In a powered hand, each joint is turned by a worm that must also hold the grip when the current is off. Design the wheel that it drives.

- Ratio 25:1, centre distance 11.1 mm.
- Worm: single start, right-hand, hardened stainless steel, module 0.6, pressure angle 20°, pitch diameter 7.2 mm, outside diameter 8.4 mm.
- Inside the wheel: a slip ring, 10 mm outside and 4 mm wide, that must grip the bore evenly.
- On both sides: steel plates that turn with the joint, 4.3 mm apart.
- Torque: 0.65 N m in steady driving, and up to 4 N m held at rest before the ring slips.
- Packed with grease, −5 to 40 °C.
- Quantity: 1,200 a year.

A hardened steel worm slides all the time, so the wheel is the softer partner: phosphor bronze, turned with its bore and then hobbed on that bore so that teeth and slip ring run true.

At 4 N m the pitch radius of 7.5 mm gives 533 N on the teeth. The rim is as wide as the plates allow, 4.2 mm, with 0.05 mm free on each side. A plain spur rim would touch the worm at a point. This one is throated, with a 3 mm radius about the worm's axis, and its flanks wrap round the worm over the middle 2.9 mm. Outside that they are relieved and let grease in. The hob has to be a twin of the worm and is fed radially. It wraps the flanks over the full width, so the relief is a second cut: a small tapered cutter takes up to 0.2 mm off each flank at both ends of every gap.

Under the tooth roots 1.76 mm of rim remain to take the ring's pressure. The bore is 9.98 mm for a press fit, with a 0.3 mm chamfer at each end to start the ring. Backlash is 0.06 mm.

The model, in FreeCAD:

```python
"""Worm wheel. A throated rim: its teeth wrap round the worm and bear on it along a line."""

import math
import FreeCAD as App
import Part
from FreeCAD import Vector

PRESS = 0.02  # the bore is so much smaller than the slip ring
LEAD_IN = 0.3
MODULE, TEETH, PRESSURE_ANGLE, BACKLASH = 0.6, 25, 20, 0.06
WHEEL_W = 4.2
WHEEL_OUTER_R = 8.2
WORM_PITCH_D = 7.2
WRAP_W = 3.4  # a gap's sections within this width wrap round the worm, the outermost 1.47 mm from the middle; beyond those the flanks are relieved and let the grease in
WHEEL_R = MODULE * TEETH / 2
CENTRES = WHEEL_R + WORM_PITCH_D / 2
WORM_LEAD = math.pi * MODULE
LEAD_ANGLE = math.degrees(math.atan(MODULE / WORM_PITCH_D))  # 4.8 degrees: the worm locks itself
CLUTCH_D = 10


def polar(r, angle):
    return r * math.cos(math.radians(angle)), r * math.sin(math.radians(angle))


def turned(profile):
    """A solid of revolution from (radius, height) points."""
    points = [Vector(r, 0, h) for r, h in profile]
    return Part.Face(Part.makePolygon(points + points[:1])).revolve(Vector(0, 0, 0), Vector(0, 0, 1), 360)


def sleeve_profile(bore, outer, length, lead_in, edge=0.2):
    r, big = bore / 2, outer / 2
    return [
        (r + lead_in, -length / 2),
        (big - edge, -length / 2),
        (big, edge - length / 2),
        (big, length / 2 - edge),
        (big - edge, length / 2),
        (r + lead_in, length / 2),
        (r, length / 2 - lead_in),
        (r, lead_in - length / 2),
    ]


THROAT_R = CENTRES - WHEEL_R - MODULE


def tooth_gap(z):
    """The section of one gap of the worm wheel, so far from its middle."""
    base, slope = WHEEL_R * math.cos(math.radians(PRESSURE_ANGLE)), math.tan(math.radians(PRESSURE_ANGLE))
    root, shift = WHEEL_R - 1.25 * MODULE, (math.hypot(WORM_PITCH_D / 2, z) - WORM_PITCH_D / 2) * (abs(z) < WRAP_W / 2)
    middle = 180 / TEETH + math.degrees(z * math.tan(math.radians(LEAD_ANGLE)) / WHEEL_R)

    def involute(r):
        return math.tan(math.acos(base / r)) - math.acos(base / r)

    def flank(side):
        radii = [root + (WHEEL_OUTER_R + 0.1 - root) * k / 3 for k in range(4)]
        half = (WORM_LEAD / 4 + BACKLASH / 2 - shift * slope) / WHEEL_R - involute(WHEEL_R)
        points = [Vector(*polar(r, middle + side * math.degrees(half + involute(max(r, base)))), z) for r in radii]
        curve = Part.BSplineCurve()
        curve.interpolate(Points=points, Parameters=[0.0, 1.0, 2.0, 3.0])
        return curve

    flanks = [flank(-1), flank(1)]
    tip_line = Part.LineSegment(flanks[0].EndPoint, flanks[1].EndPoint)
    root_line = Part.LineSegment(flanks[1].StartPoint, flanks[0].StartPoint)
    return Part.Wire([curve.toShape() for curve in (flanks[0], tip_line, flanks[1], root_line)])


gap = Part.makeLoft([tooth_gap(k * (WHEEL_W / 2 + 0.1) / 3) for k in range(-3, 4)], True, False, False, 8)
wheel = turned(sleeve_profile(CLUTCH_D - PRESS, 2 * WHEEL_OUTER_R, WHEEL_W, LEAD_IN))
wheel = wheel.cut(Part.makeTorus(CENTRES, THROAT_R))
wheel = wheel.cut([gap.rotated(Vector(0, 0, 0), Vector(0, 0, 1), k * 360 / TEETH) for k in range(TEETH)])

result = wheel.removeSplitter()
Part.show(result)
```
